A throwaway 2 mL sample tube needs a screw closure that carries its own seal. Heights are from the tube's rim, up positive.

Requirements:
- Neck thread: right hand, one start, 2 mm pitch, half-round groove, crests Ø11.1 mm, root Ø10.3 mm, from -0.5 to -4.8 mm. Close in at most 1.5 turns.
- A collar on the tube has its top at -5.6 mm; stay clear of it.
- Rim flat from Ø8.9 to Ø9.9 mm; bore Ø8.7 mm.
- Hold a silicone washer (Ø9.9 × Ø8 × 1 mm free) without glue and squeeze it to 0.8 mm on the rim, at about 25 N.
- Keep splashes off the washer. Ice may rise to -1.9 mm.
- Neighbouring caps stand 13.5 mm apart, centre to centre; headroom ends at +6 mm.
- Gloved fingers apply up to 0.2 N·m.
- -196 °C vapour to 121 °C, 25 kGy gamma, ethanol, bleach.
- Yearly need: 5 million.

Medical polypropylene stands the autoclave and the wiping, and injection moulding suits the volume. The grade must be one stabilised for gamma, as ordinary polypropylene turns brittle after 25 kGy. The gate sits in a recess in the top, where its 0.3 mm dimple has a small boss behind it to keep the wall full.

The roof's underside comes to 0.8 mm above the rim, which sets the washer's squeeze. The lower edge then ends at -4.8 mm, 0.8 mm off the collar, so the washer takes all the closing force.

A Ø8.3 mm plug stretches the washer's Ø8 mm hole by 0.3 mm and so holds it. The plug enters the bore with 0.2 mm of clearance all round as a splash lip and ends at -1.7 mm, above the ice. Its tip tapers to Ø7.9 mm to lead the washer on. It is hollow, so the roof doesn't sink.

The wall is bored Ø11.3 mm for the thread, with a chamfered mouth to find the neck. Outside, 48 upright ribs give grip and stop the cap turning while the core unscrews. The widest point, the Ø13.1 mm band, clears its neighbours.

The model, in CadQuery:

```python
"""Cap. Z = 0 is its lower edge, 4.8 mm below the tube's rim when closed.

HEIGHT and TUBE_H are measured from the tube's foot.
"""

from math import radians, tan
import cadquery as cq

HEIGHT = 47
EDGE_R = 0.2
DIMPLE_D, DIMPLE_H = 1, 0.3
TUBE_H = 44
THREAD_D = 11.3
SEAL_H = 1
SQUEEZE = 0.2  # between rim and roof, set by the closing torque
CAP_D, CAP_H = 13.1, 7.8
WALL_D, WALL_DRAFT = 12.7, 1
BAND_H = 0.6
RECESS_D, RECESS_H, RECESS_DRAFT = 11.4, 1.5, 2
RIB_R, RIB_END_R, RIB_TOP = 0.15, 0.1, 6.8
RIBS, RIB_STEP = 24, 6.75  # in each of two fields, which leave two plain panels
PLUG_D, PLUG_H = 8.3, 2.5  # a splash lip that runs clear of the mouth; the washer alone seals
PLUG_TIP_D = 7.9  # below the washer's seat it tapers, to lead the washer on and let drops run back
PLUG_BORE, PLUG_DRAFT = 6.8, 1
BOSS_D = 3  # under the roof, behind the dimple
CAP_MOUTH_D = 12.1  # lead-in inside the band
CAP_Z = HEIGHT - CAP_H
SEAL_Z = TUBE_H - SQUEEZE
ROOF_Z = SEAL_Z + SEAL_H - CAP_Z
RECESS_Z = CAP_H - RECESS_H


def corners(sketch, *points):
    """Select the sketch's corners at the given (radius, height) points."""
    return sketch.vertices().filter(
        lambda v: any((v.Center() - cq.Vector(*p)).Length < 1e-4 for p in points)
    )


top = (WALL_D / 2 - (CAP_H - BAND_H) * tan(radians(WALL_DRAFT)), CAP_H)
recess = (RECESS_D / 2 - RECESS_H * tan(radians(RECESS_DRAFT)), RECESS_Z)
plug_z = ROOF_Z - PLUG_H
# One grip rib: half round, leaning with the wall, its foot sunk in the band
rib = (
    cq.Workplane("XZ")
    .moveTo(0, -EDGE_R)
    .lineTo(RIB_R, -EDGE_R)
    .lineTo(RIB_R, RIB_TOP - BAND_H - RIB_END_R)
    .tangentArcPoint((-RIB_END_R, RIB_END_R))
    .lineTo(0, RIB_TOP - BAND_H)
    .close()
    .revolve(360, (0, 0, 0), (0, 1, 0))
    .rotate((0, 0, 0), (0, 1, 0), -WALL_DRAFT)
)
# Roof, plug, seal groove, threaded wall, band and recessed top
section = cq.Sketch().polygon([
    (0, ROOF_Z - DIMPLE_H), (BOSS_D / 2, ROOF_Z), (PLUG_BORE / 2, ROOF_Z),
    (PLUG_BORE / 2 + PLUG_H * tan(radians(PLUG_DRAFT)), plug_z),
    (PLUG_TIP_D / 2, plug_z), (PLUG_D / 2, ROOF_Z - SEAL_H), (PLUG_D / 2, ROOF_Z),
    (THREAD_D / 2, ROOF_Z), (THREAD_D / 2, BAND_H), (CAP_MOUTH_D / 2, 0),
    (CAP_D / 2, 0), (CAP_D / 2, BAND_H), (WALL_D / 2, BAND_H), top,
    (RECESS_D / 2, CAP_H), recess, (DIMPLE_D / 2, RECESS_Z), (0, RECESS_Z - DIMPLE_H),
    (0, ROOF_Z - DIMPLE_H),
])
section = corners(
    section, top, recess, *[(d / 2, ROOF_Z) for d in (PLUG_BORE, PLUG_D, THREAD_D)]
).fillet(EDGE_R)
cap = cq.Workplane("XZ").placeSketch(section).revolve(360, (0, 0, 0), (0, 1, 0))
# Two fields of ribs
for side in (0, 180):
    field = (
        cq.Workplane("XY", origin=(0, 0, BAND_H))
        .polarArray(WALL_D / 2, side - (RIBS - 1) * RIB_STEP / 2, (RIBS - 1) * RIB_STEP, RIBS)
        .eachpoint(lambda loc: rib.val().moved(loc))
    )
    cap = cap.union(field)

result = cap
```
